An indoor power cabinet shows its state on a display unit in the front door, and this housing, 800 a year, carries the unit and covers its electronics in flame-retardant form. Measured from the unit's middle and the ends of two standoffs that come through the door at ±194 mm, 4 mm up, and take 3.5 mm tapping screws from behind, the door's mesh has its crown 1.5 mm ahead and curves back on a radius of 1,054 mm to ±219 mm, where ridged stiles rise to a crest at ±248 mm. The housing holds a circuit board of 196 × 72 mm, its front face 10 mm ahead, by 2.9 mm tapping screws at ±88 and ±31 mm, and a fascia with a body of 203 × 44 mm that must show at the front and a 2 mm flange of 210 × 54.6 mm lying on the board.

The housing has to fit a curved door and hold two parts in line, so I mould it in ABS V0, with window, bosses and rim all formed along one opening direction.

It is an oval of 498 × 86 mm. The height follows from the board, whose corners clear the inside by under 1 mm. The front is 2.5 mm thick and bows on a 1,890 mm radius, flatter than the mesh, with its crown 20 mm ahead of the standoffs. It therefore runs out to a low edge at the stiles. The rim is cut to the shape of mesh and stiles, so no wide gap shows.

The window is 206 × 47 mm and leaves 1.5 mm round the fascia. A collar behind it ends 12 mm ahead of the standoffs. The fascia's flange is trapped between collar and board and needs no screws of its own.

Four bosses take the board and two meet the standoffs. Their walls are about 1.7 mm, thinner than the front, to limit sink marks.

The model, in CadQuery:

```python
"""Display pod.

The unit's middle is x = z = 0, with Z up and the front toward -Y. The standoffs end at y = -36.5.
"""

import math
import cadquery as cq

DRAFT = 1
ROOT_R = 0.6
HALF_W = 300
DOOR_Z = 78
DOOR_T = 1.5
DOOR_BEND = 3
DOOR_X = 297
MESH_X = 219
MESH_Y = -38
MESH_R = 1054
STILE_ROOT = (MESH_X, -17)
STILE_CREST = (248, -37)
STILE_CORNER = (DOOR_X, -30)
MESH_PITCH = 15
MESH_ROW = 13
MESH_FIRST = 29
BRACE_Y = -13
POD_Z, POD_A, POD_B, POD_Y, POD_R = 1429, 249, 43, -56.5, 1890
POD_WALL = 2.5
POD_STANDOFF = (5.4, 25, 3.6)  # diameter, length and bore
POD_BOSS_D, POD_PILOT, POD_PILOT_L = 6.2, 2.8, 8
POD_BOSS_Y = BRACE_Y + DOOR_T - POD_STANDOFF[1]
POD_BOSS_X = MESH_R * math.sin(13 * MESH_PITCH / MESH_R)  # the standoff here passes through a hole of the mesh
POD_BOSS_Z = DOOR_Z + MESH_FIRST + 102 * MESH_ROW - POD_Z
POD_SCREWS = [(-POD_BOSS_X, POD_BOSS_Z), (POD_BOSS_X, POD_BOSS_Z)]
FASCIA_W = 203
FASCIA_H = 44
FASCIA_T = 2
DISPLAY_BOARD_Y = -46.5
DISPLAY_PILOT_L = 6
DISPLAY_SCREWS = [(x, z) for x in (-88, 88) for z in (-31, 31)]


def plane_at(y):
    return cq.Workplane("XZ", origin=(0, y, 0))


def narrowing(start, end, draft):
    return abs(end - start) * math.tan(math.radians(draft))


def oval(a, b, y, inset=0, steps=30):
    """Ellipse of half axes a and b, drawn in evenly by inset, as four smoothly joined curves."""

    def point(t):
        c, s = math.cos(t), math.sin(t)
        n = math.hypot(b * c, a * s)
        return cq.Vector(a * c - inset * b * c / n, y, b * s - inset * a * s / n)

    def tangent(t):
        return cq.Vector(-a * math.sin(t), 0, b * math.cos(t))

    edges = []
    for quarter in range(4):
        angles = [math.pi / 4 + math.pi / 2 * (quarter + i / steps) for i in range(steps + 1)]
        edges.append(
            cq.Edge.makeSpline(
                [point(t) for t in angles],
                tangents=[tangent(angles[0]), tangent(angles[-1])],
                parameters=angles,
            )
        )
    return cq.Wire.assembleEdges(edges)


def oval_pad(a, b, start, end, draft=DRAFT):
    """With draft, in degrees, it narrows from start to end."""
    inset = narrowing(start, end, draft)
    return cq.Workplane(obj=cq.Solid.makeLoft([oval(a, b, start), oval(a, b, end, inset)], True))


def rounded_pad(w, h, r, start, end, draft=DRAFT):
    """With draft, in degrees, it narrows from start to end."""
    inset = narrowing(start, end, draft)
    first = cq.Sketch().rect(w, h).vertices().fillet(r)
    last = cq.Sketch().rect(w - 2 * inset, h - 2 * inset).vertices().fillet(r - inset)
    return plane_at(start).placeSketch(first, last.moved(cq.Location((0, 0, start - end)))).loft()


def round_pads(d, points, start, end, draft=DRAFT):
    """With draft, in degrees, they narrow from start to end."""
    cone = cq.Solid.makeCone(d / 2, d / 2 - narrowing(start, end, draft), start - end)
    return plane_at(start).pushPoints(points).eachpoint(lambda loc: cone.moved(loc), True)


def bowed(y, radius, half, t, high):
    """Bowed wall t thick, whose crown lies at y, reaching high above and below z = 0."""
    front, back = (y + radius - math.sqrt(r**2 - half**2) for r in (radius, radius - t))
    return (
        cq.Workplane("XY", origin=(0, 0, -high))
        .moveTo(-half, front)
        .threePointArc((0, y), (half, front))
        .lineTo(half, back)
        .threePointArc((0, y + t), (-half, back))
        .close()
        .extrude(2 * high)
    )


def door_relief(high):
    """What lies behind the faces of mesh and stiles, which the pod's rim follows."""
    corners = ((MESH_X - 1, 0), STILE_ROOT, STILE_CREST, STILE_CORNER, (DOOR_X, 0))
    stile = (
        cq.Workplane("XY", origin=(0, 0, -high))
        .polyline([(x - 0.3, y - 0.3) for x, y in corners])
        .close()
        .extrude(2 * high)
        .edges("|Z")
        .fillet(DOOR_BEND)
    )
    return bowed(MESH_Y, MESH_R, MESH_X, 40, high), stile, stile.mirror("YZ")


window, land = (FASCIA_W + 3, FASCIA_H + 3), DISPLAY_BOARD_Y - FASCIA_T

room = oval_pad(POD_A - 1.4 * POD_WALL, POD_B - POD_WALL, BRACE_Y, POD_Y)
room = room.intersect(bowed(POD_Y + POD_WALL, POD_R - POD_WALL, HALF_W, 70, POD_B))
room = room.cut(rounded_pad(window[0] + 4.4, window[1] + 4.4, 5, land, POD_Y, -DRAFT))  # collar round the window
room = room.cut(round_pads(5.8, DISPLAY_SCREWS, DISPLAY_BOARD_Y, POD_Y, -DRAFT))  # bosses for the board
room = room.cut(round_pads(POD_BOSS_D, POD_SCREWS, POD_BOSS_Y, POD_Y, -DRAFT))  # bosses for the door's standoffs
room = room.faces("%CYLINDER").edges().fillet(ROOT_R)

pod = oval_pad(POD_A, POD_B, BRACE_Y, POD_Y - 1)
pod = pod.intersect(bowed(POD_Y, POD_R, HALF_W, 70, 2 * POD_B))
pod = pod.faces("%CYLINDER").edges().fillet(2)
pod = pod.cut(room)
for relief in door_relief(2 * POD_B):
    pod = pod.cut(relief)
pod = pod.cut(rounded_pad(*window, 3, land, POD_Y - 1))
pod = pod.cut(round_pads(POD_PILOT, POD_SCREWS, POD_BOSS_Y, POD_BOSS_Y - POD_PILOT_L, 0.6))
pod = pod.cut(plane_at(DISPLAY_BOARD_Y).pushPoints(DISPLAY_SCREWS).circle(2.3 / 2).extrude(DISPLAY_PILOT_L))

# The inside corners at the bottoms of the pilot holes
floors = (POD_BOSS_Y - POD_PILOT_L, DISPLAY_BOARD_Y - DISPLAY_PILOT_L)
pod = (
    pod.faces("|Y")
    .edges()
    .filter(lambda edge: any(abs(edge.Center().y - y) < 0.01 for y in floors))
    .fillet(ROOT_R)
)

result = pod
```
